Trim mass for one skid runner of an underwater vehicle. The runner is a stainless tube that floods. Distances run aft from its fore end.
- Mass 3.0 ± 0.1 kg, with its centre 350 ± 10 mm aft.
- The runner's bore is 42.6 mm. End plugs leave the space from 15 to 815 mm free. The bar slides in from astern.
- Two outside weights are held by M4 screws at 551.5, 566.5, 716.5 and 731.5 mm. The screws pass the runner's wall, reach 7.8 mm into the bar, and draw it against the wall. They are its only fixing.
- Always wet, in fresh or sea water; the vehicle gets dropped.
- 120 a year.

Density and corrosion point to stainless 316, the runner's own metal. Round bar, sawn, drilled and tapped, is all it takes.

The aft screws fix one end: the bar has to reach past 731.5 mm. A 27 mm bar from 18 to 738 mm does so, but it weighs 573 × 720 × 0.008 = 3,300 g, and its centre lies 378 mm aft. That is too heavy and too far astern.

So I take metal out where it sits wrong. Five 20 mm cross holes, 24 mm apart, lie between the two pairs of screws and remove about 0.31 kg. That leaves about 3.0 kg, centred 350 mm aft. The holes keep 3.5 mm of steel on either side and 4 mm between them. That is enough while the bar is pressed against the runner's wall, but with the weights' four screws alone it would not be in a drop that throws the bar off: the fore 533 mm, 2.4 kg, would hang free ahead of the first screw, with 15.6 mm of room to swing. For each g they would put 6.4 N m on the screws and up to 5 N m on the first hole, where the section modulus is only 164 mm³. That is some 31 MPa, so the bar would yield at about 7 g. It therefore has a fifth M4 thread, at 60 mm in line with the others, and I ask the runner's designer for a 4.5 mm hole there, for an M4 × 8 button screw. Held at both ends, the bar bends with less than a quarter of that moment: 0.045 N/mm × (492 mm)² / 8 = 1.4 N m for each g, at the first of the weights' screws. So it yields only near 30 g.

The five M4 threads are 9 mm deep, so that the screws clamp before they bottom.

The part in build123d (millimetres):

```python
"""Ballast bar. Its axis is z, which runs aft; the runner's fore end is at z = -338."""

import math
from build123d import *

BALLAST_DS, BALLAST_FROM, BALLAST_TO = {-1: 32, 1: 27}, -320, 400  # diameters of the bars in the two runners, of which this one is 1, and their ends
TRIM_HOLE, TRIM_XS = 20, range(256, 353, 24)  # this bar is drilled out astern, which brings its centre forward
WEIGHT_PITCH = 15
WEIGHT_XS = (221, 386)
FORE_SCREW = -278  # holds the bar's fore end, which would else swing in a drop and bend the bar at its cross holes
PITCH = {2: 0.4, 3: 0.5, 4: 0.7, 5: 0.8, 6: 1, 8: 1.25}
X = Vector(1, 0, 0)
Z = Vector(0, 0, 1)
DOWN = (Align.CENTER, Align.CENTER, Align.MAX)


def sin(a):
    return math.sin(math.radians(a))


def cos(a):
    return math.cos(math.radians(a))


def tan(a):
    return math.tan(math.radians(a))


def at(origin, z=Z, x=None):
    """A place by its origin, its z axis and, roughly, its x axis."""
    z = Vector(z).normalized()
    x = Vector(x) if x is not None else X if abs(z.X) < 0.9 else Z
    return Location(Plane(Vector(origin), x_dir=x - z * x.dot(z), z_dir=z))


def radial(angle, d, z):
    """On the outside of a round of diameter d, looking outward."""
    return at((d / 2 * cos(angle), d / 2 * sin(angle), z), (cos(angle), sin(angle), 0), Z)


def outline(points, plane=Plane.XY):
    """A face through (a, b) corners. A third value chamfers the corner, or rounds it if negative; a lone number makes the next side an arc, anticlockwise if positive."""
    corners = [p for p in points if isinstance(p, tuple)]
    bows = {sum(isinstance(q, tuple) for q in points[:k]) - 1: p for k, p in enumerate(points) if not isinstance(p, tuple)}
    flat, ends, edges = [Vector(p[0], p[1]) for p in corners], [], []
    for k, (p, corner) in enumerate(zip(flat, corners)):
        size = corner[2] if len(corner) > 2 else 0
        back, on = (flat[k - 1] - p).normalized(), (flat[(k + 1) % len(flat)] - p).normalized()
        half = back.get_angle(on) / 2
        cut = size if size >= 0 else -size / tan(half)
        ends.append((p + back * cut, p + on * cut))
        if size:
            edges.append(Edge.make_line(*ends[-1]) if size > 0 else Edge.make_three_point_arc(ends[-1][0], p - (back + on).normalized() * size * (1 / sin(half) - 1), ends[-1][1]))
    for k in range(len(flat)):
        a, b, r = ends[k][1], ends[(k + 1) % len(flat)][0], bows.get(k)
        if r:
            rise = math.copysign(abs(r) - math.sqrt(max(r * r - (b - a).length ** 2 / 4, 0)), r)
            edges.append(Edge.make_three_point_arc(a, (a + b) / 2 + (b - a).normalized().cross(Z) * rise, b))
        elif (b - a).length > 1e-6:
            edges.append(Edge.make_line(a, b))
    return plane * Face(Wire(edges))


def half_section(*points):
    """The section of a turned piece, from (diameter, z) corners."""
    return outline([(p[0] / 2, *p[1:]) if isinstance(p, tuple) else p for p in points], Plane.XZ)


def annulus(d, bore, z=0):
    return Plane.XY.offset(z) * Face(Wire.make_circle(d / 2), [Wire.make_circle(bore / 2)] if bore else [])


def drilled(places, d, depth):
    with Locations(*places):
        Cylinder(d / 2, depth, align=DOWN, mode=Mode.SUBTRACT)


def tapped(places, d, depth):
    """Blind threads, each over its tap drill's hole."""
    core, bottom = d - PITCH[d], -depth - 2 * PITCH[d]
    cutter = Solid.revolve(half_section((0, 0), (d, 0), (d, -depth), (core, -depth), (core, bottom), (0, bottom - 0.3 * core)), 360, Axis.Z)
    with Locations(*places):
        add(cutter, mode=Mode.SUBTRACT)


WEIGHT_SCREWS = (-WEIGHT_PITCH / 2, WEIGHT_PITCH / 2)
BALLAST_SCREWS = [FORE_SCREW] + [x + s for x in WEIGHT_XS for s in WEIGHT_SCREWS]
side = 1

with BuildPart() as piece:
    extrude(annulus(BALLAST_DS[side], 0, BALLAST_FROM), BALLAST_TO - BALLAST_FROM)
    tapped([radial(0, BALLAST_DS[side], z) for z in BALLAST_SCREWS], 4, 9)
    if side > 0:
        drilled([radial(0, BALLAST_DS[side], z) for z in TRIM_XS], TRIM_HOLE, BALLAST_DS[side])

result = piece.part
```
